Sixty a year, one per robot: the column between the torso and the platform for camera and antenna.

Take the upper face of the torso's top plate as z = 0. The plate is 5 thick, with a central hole of 30 and four M4 clearance holes on a 40 circle at 45°. The platform's underside must lie at z = 50. It is 4 thick and has four countersunk M4 holes on the same circle and angles. Two sensor cables run down through the middle, from a 12 mm hole whose centre is 6 mm ahead of the axis.

The torso's shells and a split trim ring surround the column with a 48 mm opening up to z = 10. The ring's halves come in from front and back.

About 0.5 kg sits above, shaken at 3.5 g in each step, or 17 N. It stands in the open, in rain and sun.

The load is slight, so the screws and cables set the size. A 30 mm bore continues the plate's hole and clears the platform's offset cable hole, which reaches 12 mm from the axis.

The foot is 47 across, 0.5 mm inside the trim ring all round. With M4 threads on the 40 circle, that leaves 1.5 mm of metal outside each thread and 3 mm inside. Threads 10 deep at both ends let plain screws come up through the plate and down through the platform, with no flange to get in the trim's way.

The foot stays narrow up to z = 12, 2 mm above the trim, and then flares to 56 under the platform.

Everything is round and on one axis, so it is turned from 6061-T6, tapped at both ends and anodised.

The part in CadQuery (millimetres):

```python
"""Neck. z = 606 here is the brief's z = 0, the upper face of the torso's top plate."""

import math
import cadquery as cq

LEAD_IN = 0.4
PITCH = {2: 0.4, 2.5: 0.45, 3: 0.5, 4: 0.7, 5: 0.8, 6: 1, 8: 1.25}
TORSO_ROWS = [(200.5, -86, 78), (270, -99, 80), (340, -103, 82), (410, -103, 82), (480, -100, 81), (545, -92, 75), (612, -74, 58)]  # z, back, front
FRAME_TOP = 601
TOP_PLATE = 5
NECK_TOP = 656
NECK_BORE = 30
NECK_CIRCLE = 40
NECK = 56
NECK_FOOT = 47
SKIRT_SHEET = 4


def tapped(plane, thread, depth):
    """Cutters for four blind tapped holes on the neck's bolt circle; the plane's z points out of the metal."""
    core, deeper = thread - PITCH[thread], depth + 2 * PITCH[thread]
    tip = deeper + core / 2 / math.tan(math.radians(59))
    cutter = (
        cq.Workplane("XZ")
        .polyline([(0, 0), (thread / 2, 0), (thread / 2, -depth), (core / 2, -depth), (core / 2, -deeper), (0, -tip)])
        .close()
        .revolve(360, (0, 0, 0), (0, 1, 0))
        .val()
    )
    return (
        cq.Workplane(plane)
        .polarArray(NECK_CIRCLE / 2, 45, 360, 4)
        .eachpoint(lambda place: cutter.moved(place), useLocalCoordinates=True)
    )


TOP_Z = FRAME_TOP + TOP_PLATE
TORSO_TOP = TORSO_ROWS[-1][0]

waist = TORSO_TOP + SKIRT_SHEET + 2
shoulder = waist + 9
bore, foot, neck = NECK_BORE / 2, NECK_FOOT / 2, NECK / 2

# The flare between foot and neck, rounded by 2 at the waist and 20 at the shoulder
flare = math.atan2(neck - foot, shoulder - waist)
sin, cos = math.sin(flare), math.cos(flare)
t_waist, t_shoulder = 2 * math.tan(flare / 2), 20 * math.tan(flare / 2)

body = (
    cq.Workplane("XZ")
    .moveTo(bore, TOP_Z)
    .lineTo(foot - LEAD_IN, TOP_Z)
    .lineTo(foot, TOP_Z + LEAD_IN)
    .lineTo(foot, waist - t_waist)
    .tangentArcPoint((foot + t_waist * sin, waist + t_waist * cos), relative=False)
    .lineTo(neck - t_shoulder * sin, shoulder - t_shoulder * cos)
    .tangentArcPoint((neck, shoulder + t_shoulder), relative=False)
    .lineTo(neck, NECK_TOP - LEAD_IN)
    .lineTo(neck - LEAD_IN, NECK_TOP)
    .lineTo(bore, NECK_TOP)
    .close()
    .revolve(360, (0, 0, 0), (0, 1, 0))
)

result = (
    body
    .cut(tapped(cq.Plane((0, 0, TOP_Z), (1, 0, 0), (0, 0, -1)), 4, 10))
    .cut(tapped(cq.Plane((0, 0, NECK_TOP), (1, 0, 0), (0, 0, 1)), 4, 10))
)
```
